Pressing this key lets a child speak to a toy robot. It sits in the middle of a round key pad on the chest.

Datum: the front face of the circuit board, at the pad's middle; depths are forwards.

- Round window, 10.2 mm across at its rear end (depth 5.9 mm), narrowing forwards by 0.7 degrees a side. The chest's curved face lies at about 19.5 mm; end flush with it.
- Two fixed pins of 1.1 mm stand behind the window at radius 5.8 mm, 45 degrees up to each side.
- Neighbouring keys begin at radius 6.4 mm.
- Switch on the datum: body 6 x 6 mm, solder legs out to 4.5 mm left and right, soft 3.5 mm stem with its tip at 5 mm. It clicks after 0.5 mm and bottoms at 1 mm.
- A 45 N press must not bottom the switch.
- No rattle, no turning, no falling out.
- 100,000 a year.

The switch clicks at 0.5 mm and is at its end by 1 mm, so the key needs a stop of its own between the two. Two legs of 3 x 1.1 mm, above and below the switch, end 0.7 mm short of the board. A rib across the key holds the stem in by 0.1 mm at rest. So the click comes at 0.4 mm of travel, and the legs land with 0.2 mm of the switch's travel left. The same 0.1 mm keeps the key from rattling.

A crooked 45 N press on one leg gives 45 / 2.9 = 16 MPa at its drafted tip, which ABS carries easily. It is to be injection moulded, so the legs must not overhang the pockets, which reach 3.8 mm from the key's middle. With its middle at 4.25 mm, a leg would begin at 3.7 mm and trap the mould's core by 0.1 mm. At 4.45 mm it begins at 3.9 mm, so the core draws straight out with 0.1 mm to spare.

The body is 9.8 mm across at the back and tapers like its window, so the gap stays 0.2 mm all the way. A flange, 0.9 mm wide and 1 mm thick, keeps it in, and two notches in it fit the pins and stop it turning. Two pockets from behind leave 1.1 mm side walls and a 1.3 mm face. The rib between them thickens with its draft by 0.3 mm up to the face, where about 0.8 mm is the most that a 1.3 mm face hides. If it were 1.1 mm at its back edge, like the walls, it would be 1.4 mm at the face, and a sink line would be likely to show across the key. So it is 0.5 mm at its back edge, which makes it 0.8 mm at the face. The narrow edge sinks a little deeper into the soft stem, for which there is 0.3 mm between the click and the stop.

The model, in build123d:

```python
"""Centre key. The pad's middle is at x = z = 0 and forwards is -y; the datum, the circuit board's front face, is at y = -12."""

import math
from functools import cache
from build123d import *

FRONT = -1
PAST = 0.5  # the chest's axis lies this far behind y = 0
TORSO = ((0, 1.4), (12, 1.8), (22, 4), (29.3, 8.6), (34.2, 15.8), (36.4, 27), (34.5, 45), (30, 60), (23.8, 73), (17, 86))
PAD_Z, PAD_R, PAD_RISE = 55.5, 15.1, 0.6
KEY_OUT_R, KEY_IN_R, KEY_CENTRE_R, KEY_GAP, KEY_CORNER_R = 13.9, 6.4, 4.9, 1.5, 0.75
KEYS = {"centre": None, "right": 0, "up": 90, "left": 180, "down": 270}  # each key's way from the pad's middle; left and right as the child sees them
KEY_PLAY, KEY_WALL, KEY_FLANGE_W, KEY_FLANGE_T, KEY_REACH = 0.2, 1.1, 0.9, 1, 22
KEY_EDGE_R = 0.3
KEY_POCKET_R, KEY_FLOOR_R = 1, 0.5  # the corners of a key's pockets, at their mouth and round their floor
KEY_RIB_T = 0.5  # the rib between the pockets, at its back edge; thin, so that no sink line shows on the face
KEY_DRAFT = 0.7  # of the keys and their guides
GUIDE_Y = -17.9
KEY_BACK_Y = GUIDE_Y + KEY_FLANGE_T
KEY_STROKE = 0.7
KEY_LEG_W, KEY_LEG_R = 3, 11.3  # each leg's width, and an outer key's from the pad's middle
KEY_PIN_D = 1.1
KEY_PIN_R = 5.8
KEY_CODES = {"right": -24, "up": -8, "left": 8, "down": 24}  # each outer key clears only its own window's pin, this many degrees off its middle
MAIN_Y = -12  # the circuit board's front face


def contour(points, inset):
    """The face between a contour and its axis, set in by inset."""
    spots = [Vector(p) for p in points]
    closed = spots[-1].X == 0
    curve = Edge.make_spline(spots, [Vector(1, 0), Vector(-1, 0) if closed else (spots[-1] - spots[-2]).normalized()], scale=False)
    steps = [k / 16 for k in range(17)]
    with BuildSketch() as section:
        with BuildLine():
            edge = add(Edge.make_spline([curve @ t + Vector(0, 0, inset).cross(curve % t) for t in steps], [(curve % t) * curve.length for t in (0, 1)], parameters=steps, scale=False)).edge()
            top, bottom = edge @ 1, edge @ 0
            Polyline(top, *([] if closed else [(0, top.Y)]), *([(0, bottom.Y)] if spots[0].X else []), bottom)
        make_face()
    return section.face()


@cache
def turned(points, inset=0):
    """A contour revolved about z."""
    with BuildPart() as form:
        with BuildSketch(Plane.YZ):
            add(contour(points, inset))
        revolve(axis=Axis.Z)
    return form.part


def torso(inset, z=0):
    """The torso, with the floor at height z."""
    return Pos(0, PAST, z) * turned(TORSO, inset)


def across(y, way=FRONT):
    """The upright plane at y that looks along way; its y is the height."""
    return Plane((0, y, 0), x_dir=(-way, 0, 0), z_dir=(0, way, 0))


def key_outline(name, grow, rounded=True):
    """A key's outline at its back, about the pad's middle."""
    with BuildSketch() as outline:
        if KEYS[name] is None:
            Circle(KEY_CENTRE_R + grow)
        else:
            Circle(KEY_OUT_R + grow)
            Circle(KEY_IN_R - grow, mode=Mode.SUBTRACT)
            with Locations(Location(((KEY_GAP / 2 - grow) * math.sqrt(2), 0), -45)):
                Rectangle(PAD_R, PAD_R, align=Align.MIN, mode=Mode.INTERSECT)
            if rounded:
                fillet(outline.vertices(), KEY_CORNER_R + grow)
    return outline.sketch.rotate(Axis.Z, KEYS[name] or 0)


def key_prism(name, grow, y, z=0):
    """That outline drawn forward from y, with draft."""
    with BuildPart() as prism:
        with BuildSketch(across(y)):
            with Locations((0, z)):
                add(key_outline(name, grow))
        extrude(amount=KEY_REACH, taper=KEY_DRAFT)
    return prism.part


def key_pins(name, z=0):
    """The pins behind the guide that this key's flange is notched for."""
    radius, turns = (KEY_PIN_R, (45, 135)) if KEYS[name] is None else (KEY_OUT_R + KEY_FLANGE_W, (KEYS[name] + KEY_CODES[name],))
    return [(radius * math.cos(math.radians(a)), z + radius * math.sin(math.radians(a))) for a in turns]


def key_feet(name):
    """Where a key's two legs stand, about the pad's middle; each continues a wall of the key."""
    if KEYS[name] is None:
        return [Pos(0, s * (KEY_CENTRE_R - KEY_WALL / 2 + 0.1)) for s in (-1, 1)]  # 0.1 clear of the pockets, so that the mould's core draws
    return [Rot(0, 0, KEYS[name] + s * 45) * Pos(KEY_LEG_R, -s * (KEY_GAP + KEY_WALL) / 2) for s in (-1, 1)]


def key_cap(name):
    """A key before it is hollowed, about the pad's middle: its top follows the chest, its rounded edge leads it into its window, and a notched flange keeps it in."""
    with BuildPart() as cap:
        add(key_prism(name, 0, KEY_BACK_Y))
        add(torso(-PAD_RISE, -PAD_Z), mode=Mode.INTERSECT)
        fillet(cap.faces().filter_by(GeomType.REVOLUTION)[0].edges(), KEY_EDGE_R)
        with BuildSketch(across(KEY_BACK_Y)):
            add(key_outline(name, KEY_FLANGE_W))
            with Locations(*key_pins(name)):
                Circle(KEY_PIN_D / 2 + KEY_PLAY, mode=Mode.SUBTRACT)
            if KEYS[name] is not None:
                Circle(KEY_OUT_R - KEY_WALL / 2, mode=Mode.SUBTRACT)
                with Locations(Location((0, 0), 45)):
                    Rectangle(3 * PAD_R, KEY_GAP + 2, mode=Mode.SUBTRACT)
                    Rectangle(KEY_GAP + 2, 3 * PAD_R, mode=Mode.SUBTRACT)
        extrude(amount=KEY_FLANGE_T)
    return cap.part


def key_legs(name):
    """Two legs that land on the board after the click, and take a hard press off the switch."""
    with BuildPart() as legs:
        with BuildSketch(across(KEY_BACK_Y)):
            with Locations(*key_feet(name)):
                Rectangle(KEY_LEG_W, KEY_WALL)
        extrude(amount=KEY_BACK_Y + KEY_STROKE - MAIN_Y, taper=KEY_DRAFT)
    return legs.part


def key_pockets(name):
    """Two pockets from behind, rounded in every corner; the rib between them presses the switch."""
    with BuildPart() as pockets:
        with BuildSketch(across(KEY_BACK_Y)) as mouths:
            add(key_outline(name, -KEY_WALL, rounded=False))
            Rectangle(3 * PAD_R, KEY_RIB_T, rotation=KEYS[name] or 0, mode=Mode.SUBTRACT)
            fillet(mouths.vertices(), KEY_POCKET_R)
        extrude(amount=KEY_REACH, taper=KEY_DRAFT)
        add(torso(KEY_WALL + 0.2 - PAD_RISE, -PAD_Z), mode=Mode.INTERSECT)
        fillet(pockets.faces().filter_by(GeomType.REVOLUTION).edges(), KEY_FLOOR_R)
    return pockets.part


name = "centre"

with BuildPart() as cap:
    add(key_cap(name))
    add(key_pockets(name), mode=Mode.SUBTRACT)
    add(key_legs(name))

result = cap.part
```
